A sprung block has to find the same rest position after every docking, 500,000 times. Your part sits under the head of a fixed shoulder screw and centres the block.

The datum is the underside of that head, 18 mm across. The shoulder below it is 12 mm. The block carries a bronze ring whose top face rests 3.5 mm below the datum. Its seat slopes 30° to that face, from 26 mm diameter at the top down to a 22.4 mm bore.

When docked, the block drops 4 mm and can shift 5.2 mm any way. It can also tilt 3° about the coupler's centre, 42 mm from the screw's axis, which raises the ring by up to 2.2 mm; it then has less room to shift. It then rises from as much as 4 mm off centre. The ring lies in a 38 mm pocket, whose wall must not touch your part. Springs press the ring up with 200 N. The joint is greased but open to weld dust. Make 900 a year.

The steel side should outlast the bronze, so I choose O1: turned soft, hardened, then ground in the bore, on the cone and on the face. Blackening gives it some protection under the grease.

The cone takes the seat's 30° slope. Its rim is 27.5 mm, larger than the 26 mm seat, so no edge digs into the bronze. A shift of 5.2 mm in the 38 mm pocket allows 27.6 mm at most while the block is level. Tilted 1.7°, the block can still shift as far, and level with the rim, about 9 mm above the ring's bore, the pocket's wall leans in by another 0.3 mm. That takes 5.5 mm of room where the rim leaves 5.25 mm, so the wall touches it. The rim must come down to 26.8 mm, which leaves 5.6 mm and is still larger than the seat.

The tip is 15 mm across. The seat's mouth can therefore catch it from 5.5 mm off centre, more than the 4 mm asked. The part is 6.7 mm tall, so with the block level and down 4 mm it clears the ring by 0.8 mm. At full tilt it doesn't: the tip then reaches over 1 mm into the raised ring and limits the shift.

The bore is 12.04 mm, a close slip fit on the shoulder. Retaining compound only keeps the cone up during assembly; the screw's head carries the load.

CAD program (build123d, mm):

```python
"""Centring cone. Origin: the face that lies under the screw's head."""

import math
from build123d import *

EDGE = 0.5
LIMITER_SINK = 4.5
POCKET_DEPTH = 21
HEAD_H = 8
SHOULDER_D = 12
SHOULDER_L = 40
SHOULDER_SUNK, SHOULDER_PLAY = 8.5, 0.04  # how deep the shoulder sits in the plate that holds the screw; the play of this part's bore on the shoulder
CONE_D = 27.5
CONE_TIP_D = 15
CONE_SLOPE = 30  # to the face: a drop of 2.3 mm frees the block to shift 4 mm, and the springs slide the body back to centre even when it is dry
SEAT_T = 5
SEAT_CONE_D = 26
PLATE_T = 25
MOUNT_L = 25
MOUNT_GRIP = 12


def tan(degrees):
    return math.tan(math.radians(degrees))


PLATE_Z = MOUNT_L - MOUNT_GRIP  # underside of the plate that holds the screw; heights from here to SEAT_Z are the whole coupler's, not counted from this part's origin
PLATE_TOP = PLATE_Z + PLATE_T
SHOULDER_Z = PLATE_TOP - SHOULDER_SUNK
CONE_TOP = SHOULDER_Z + SHOULDER_L
FACE_Z = CONE_TOP + HEAD_H + LIMITER_SINK
SEAT_Z = FACE_Z - POCKET_DEPTH
CONE_RIM = CONE_TOP - SEAT_Z - SEAT_T - (CONE_D - SEAT_CONE_D) / 2 * tan(CONE_SLOPE)
CONE_T = CONE_RIM + (CONE_D - CONE_TIP_D) / 2 * tan(CONE_SLOPE)


def rim(part, d, z):
    """The round edges of that diameter at that height."""
    return [e for e in part.edges().filter_by(GeomType.CIRCLE) if abs(e.radius - d / 2) < 1e-4 and abs(e.arc_center.Z - z) < 1e-4 and abs(e.center().Z - z) < 1e-4]


bore = (SHOULDER_D + SHOULDER_PLAY) / 2
with BuildPart() as cone:
    with BuildSketch(Plane.XZ):
        Polygon((bore, 0), (bore, -CONE_T), (CONE_TIP_D / 2, -CONE_T), (CONE_D / 2, -CONE_RIM), (CONE_D / 2, 0), align=None)
    revolve(axis=Axis.Z)
    chamfer(rim(cone, CONE_D, 0) + rim(cone, 2 * bore, 0), EDGE)

result = cone.part
```
